- Turns a servomotor's leads through a right angle into two receptacles that point forward along the motor.
- Sits on a flat of 33 × 54 mm on the motor's side. Datum: the middle of that flat's front edge.
- Two windows in the flat, 20 × 9.5 mm, centred 16 behind the datum and 9.75 either side.
- An M3 earth screw stands on the flat beside the power leads' window, 17 behind the datum and 18 to the side. Its washer is 7 mm across; its lug reaches back to 23.6 behind the datum and stands 6 mm high. The duct on that side must clear them.
- Two M23 receptacle shells: mounting thread M20 × 1.5, reaching 8.5 in. Each has an O-ring that seals in a 20.5 mm bore within the first 3.5 mm, and a lock ring 27 mm across in front.
- In front of the flat the motor's side continues at the same height, and mated plugs about 27 mm across must clear it.
- Height available: 50 mm.
- Up to 12 leads a side, with crimp contacts drawn through. 210 V.
- Coolant splash; the motor's surface runs hot.
- 300 needed each year.

Inside, the leads need ducts that rise and then turn forward. Milling hoods, round barrels and ducts 31 mm deep from solid would take long cuts from several sides, so the block is an investment casting in A356 with cored ducts. Only base, barrels and holes are machined.

The barrels stand 28 mm apart, which parts the 27 mm lock rings by 1 mm. Their axes are 22 mm above the flat, so a 27 mm plug clears the motor by 8.5 mm. The top comes to 34.5 mm.

Each duct is 14 × 16 mm and sits in its own mitred hood. The 7 mm gap between the hoods takes two of the four M3 screws, close to the seals. Around each window the base has a seat 0.8 deep for a 1 mm gasket, which is squeezed by a fifth when metal meets metal.

In each barrel a smooth 20.5 mm mouth lies before the thread, and a lead-in 21.5 mm wide keeps the O-ring from being cut. Each barrel has a small flat on its outer side.

CAD program (CadQuery, mm):

```python
"""Connector block."""

import cadquery as cq

EDGE = 0.5  # fillet where the hoods meet the base
CLEARANCE = {2: 2.2, 2.5: 2.7, 3: 3.4, 4: 4.5, 5: 5.5}  # holes for screws, ISO 273
ROUND = 3
PAD_L, PAD_W, BLOCK_BASE = 33, 54, 5
HOOD_FROM, HOOD_TO, HOOD_H, HOODS_W, HOOD_GAP, MITRE = -31, -10, 34, 50, 7, 9
BARREL_D, BARREL_H, BARREL_PITCH, BARREL_BORE, BARREL_DEPTH = 25, 22, 28, 18.5, 16
BARRELS, BARREL_THREAD = [(side * BARREL_PITCH / 2, BARREL_H) for side in (1, -1)], 9.5
BARREL_SEAL_D, BARREL_SEAL_L = 20.5, 3.5  # smooth mouth for the receptacle's O-ring
BARREL_LEAD_D, BARREL_LEAD_ANGLE = 21.5, 30  # its lead-in is wider than the ring
BARREL_CONE_L, HOOD_ROUND = 3, 1
BARREL_FLAT_X, BARREL_FLAT_L, BARREL_FLAT_DEPTH, BARREL_FLAT_R = -5, 4.5, 0.8, 1.6
RECEPTACLE_THREAD = 20
DUCT_X, DUCT_L, DUCT_W, DUCT_H, DUCT_R = -19, 14, 16, 31, 4
BLOCK_SCREWS = [(-29, -23.5), (-29, 23.5), (-29, 0), (-13.5, 0)]
SCALLOP_R = 3.3
WINDOW_X = -16
WINDOW_L = 20
WINDOW_R = 3.5
GASKETS, GASKET_SPAN = [(WINDOW_X, side * 13.5) for side in (1, -1)], 17  # a frame round each window and its duct
GASKET_W = 2
GASKET_SEAT = 0.8
GASKET_PLAY = 0.2


def rounded_blocks(points, length, width, height, radius, z=0):
    """Upright blocks with rounded corners, centred on the points and standing on z."""
    return (
        cq.Workplane("XY", origin=(0, 0, z))
        .pushPoints(points)
        .rect(length, width)
        .extrude(height)
        .edges("|Z")
        .fillet(radius)
    )


def mitre_cut(x, top, size):
    """The wedge that takes the upper rear edge off."""
    return (
        cq.Workplane("XZ")
        .polyline([(x, top - size), (x + size, top), (x, top)])
        .close()
        .extrude(PAD_W, both=True)
    )


def block_casting(stock=0):
    """Two mitred hoods with their barrels on one base, still solid; stock lies on the base and on the barrels' face."""
    scallops = [(x - SCALLOP_R, y + SCALLOP_R * (1 if y > 0 else -1)) for x, y in BLOCK_SCREWS[:2]]
    casting = (
        cq.Workplane("XY", origin=((HOOD_FROM + HOOD_TO) / 2, 0, 0))
        .rarray(1, (HOODS_W + HOOD_GAP) / 2, 1, 2)
        .rect(HOOD_TO - HOOD_FROM, (HOODS_W - HOOD_GAP) / 2)
        .extrude(HOOD_H)
        .cut(rounded_blocks(scallops, 4 * SCALLOP_R, 4 * SCALLOP_R, HOOD_H, SCALLOP_R))
        .cut(mitre_cut(HOOD_FROM, HOOD_H, MITRE))
        .edges("|X and >Z")
        .fillet(HOOD_ROUND)
    )
    casting = casting.union(rounded_blocks([(-PAD_L / 2, 0)], PAD_L, PAD_W, BLOCK_BASE + stock, ROUND, -stock))
    hood_feet = cq.selectors.BoxSelector(
        (HOOD_FROM - 1, -HOODS_W / 2 - 1, BLOCK_BASE - 0.1),
        (HOOD_TO + 1, HOODS_W / 2 + 1, BLOCK_BASE + 0.1),
        boundingbox=True,
    )
    casting = casting.edges(hood_feet).fillet(EDGE)
    for y, z in BARRELS:
        barrel = (
            cq.Workplane(cq.Plane(origin=(0, y, z), xDir=(0, 0, -1), normal=(0, -1, 0)))
            .polyline([
                (0, HOOD_TO - BARREL_CONE_L),
                (BARREL_D / 2 - BARREL_CONE_L, HOOD_TO - BARREL_CONE_L),
                (BARREL_D / 2, HOOD_TO),
                (BARREL_D / 2, stock),
                (0, stock),
            ])
            .close()
            .revolve(360, (0, 0, 0), (0, 1, 0))
        )
        casting = casting.union(barrel)
    return casting


def block_ducts(below=0):
    """The rooms in the hoods, where the leads turn toward the receptacles."""
    rear = DUCT_X - DUCT_L / 2
    centres = [(DUCT_X, BARREL_PITCH / 2), (DUCT_X, -BARREL_PITCH / 2)]
    return (
        rounded_blocks(centres, DUCT_L, DUCT_W, below + DUCT_H, DUCT_R, -below)
        .cut(mitre_cut(rear, DUCT_H, MITRE / 2))
        .edges()
        .filter(lambda edge: edge.Center().z > DUCT_H - MITRE)
        .fillet(HOOD_ROUND)
    )


def barrel_flat(side):
    """The cut for the flat on a barrel's outer side."""
    y = side * ((BARREL_PITCH + BARREL_D) / 2 - BARREL_FLAT_DEPTH + BARREL_FLAT_L / 2)
    return rounded_blocks(
        [(BARREL_FLAT_X, y)], BARREL_FLAT_L, BARREL_FLAT_L, BARREL_D / 2, BARREL_FLAT_R, BARREL_H - BARREL_D / 4
    )


seat_out = GASKET_W + GASKET_PLAY
gasket_seats = rounded_blocks(
    GASKETS, WINDOW_L + 2 * seat_out, GASKET_SPAN + 2 * seat_out, GASKET_SEAT, WINDOW_R + seat_out
)
block = (
    block_casting()
    .cut(block_ducts())
    .copyWorkplane(cq.Workplane("YZ"))
    .pushPoints(BARRELS)
    .cboreHole(BARREL_BORE, RECEPTACLE_THREAD, BARREL_THREAD, BARREL_DEPTH)
    .pushPoints(BARRELS)
    .cskHole(BARREL_SEAL_D, BARREL_LEAD_D, 2 * BARREL_LEAD_ANGLE, BARREL_SEAL_L)
)
for side in (1, -1):
    block = block.cut(barrel_flat(side))
block = (
    block.cut(gasket_seats)
    .copyWorkplane(cq.Workplane("XY", origin=(0, 0, BLOCK_BASE)))
    .pushPoints(BLOCK_SCREWS)
    .hole(CLEARANCE[3])
)

result = block
```
